Where the cord leaves a hand-wired plug it gets bent sideways, often and hard, in crowded racks. This piece protects it there. Sizes in mm from the housing's rear face.
1. The housing's two halves close round it. Their rear wall is 2 thick with a 9.5 hole. Inside the wall is a groove 1.7 wide, in a room 12.3 high.
2. Cords are 6 to 8 across, and the installer threads them through by hand.
3. It may stand out 32 at most behind the housing.
4. It must not pull out of the closed housing, and it must straighten again by itself.
5. 500,000 are needed a year.

It has to bend with the cord and spring back, so I mould it in TPE over a core pin, with the mould parted along the axis.

A flange 12 across and 1.6 thick lies in the housing's groove. It stands 1.25 mm past the hole all round, so the closed halves hold it without glue. The neck fills the 9.5 hole.

The bore is 8 throughout. The thickest cord just fills it, and the soft wall can give as the cord is threaded. A 6 mm cord has 1 mm of air on each side and is guided less closely, which I accept for one sleeve that suits all cords.

Outside the housing it is 24.3 long, three times the thickest cord, to spread the bend. The wall is 0.75 in the neck, 1.05 at 7 mm behind the housing and 0.8 at the end.

CAD program (CadQuery, mm):

```python
"""Cord sleeve. Along y, with the shells' rear face at y = 0."""

import math

import cadquery as cq

WALL = 2
SLEEVE_L, SLEEVE_BORE, NECK_D, SWELL_D, SWELL_L, END_D = 24.3, 8, 9.5, 10.1, 7, 9.6
FLANGE_D = 12
FLANGE_T = 1.6

bore, neck, flange = SLEEVE_BORE / 2, NECK_D / 2, FLANGE_D / 2


def swell_mid(x, y):
    """Middle of the arc that leaves the swell along y and ends at (x, y)."""
    rise = y + SWELL_L
    half = math.atan2(SWELL_D / 2 - x, abs(rise))
    dy = rise / (2 * math.cos(half))
    return SWELL_D / 2 - abs(dy) * math.tan(half / 2), -SWELL_L + dy


result = (
    cq.Workplane("XY")
    .moveTo(END_D / 2, -SLEEVE_L)
    .lineTo(bore, -SLEEVE_L)
    .lineTo(bore, WALL + FLANGE_T)
    .lineTo(flange, WALL + FLANGE_T)
    .lineTo(flange, WALL)
    .lineTo(neck, WALL)
    .lineTo(neck, 0)
    .threePointArc(swell_mid(neck, 0), (SWELL_D / 2, -SWELL_L))
    .threePointArc(swell_mid(END_D / 2, -SLEEVE_L), (END_D / 2, -SLEEVE_L))
    .close()
    .revolve(360, (0, 0, 0), (0, 1, 0))
)
```
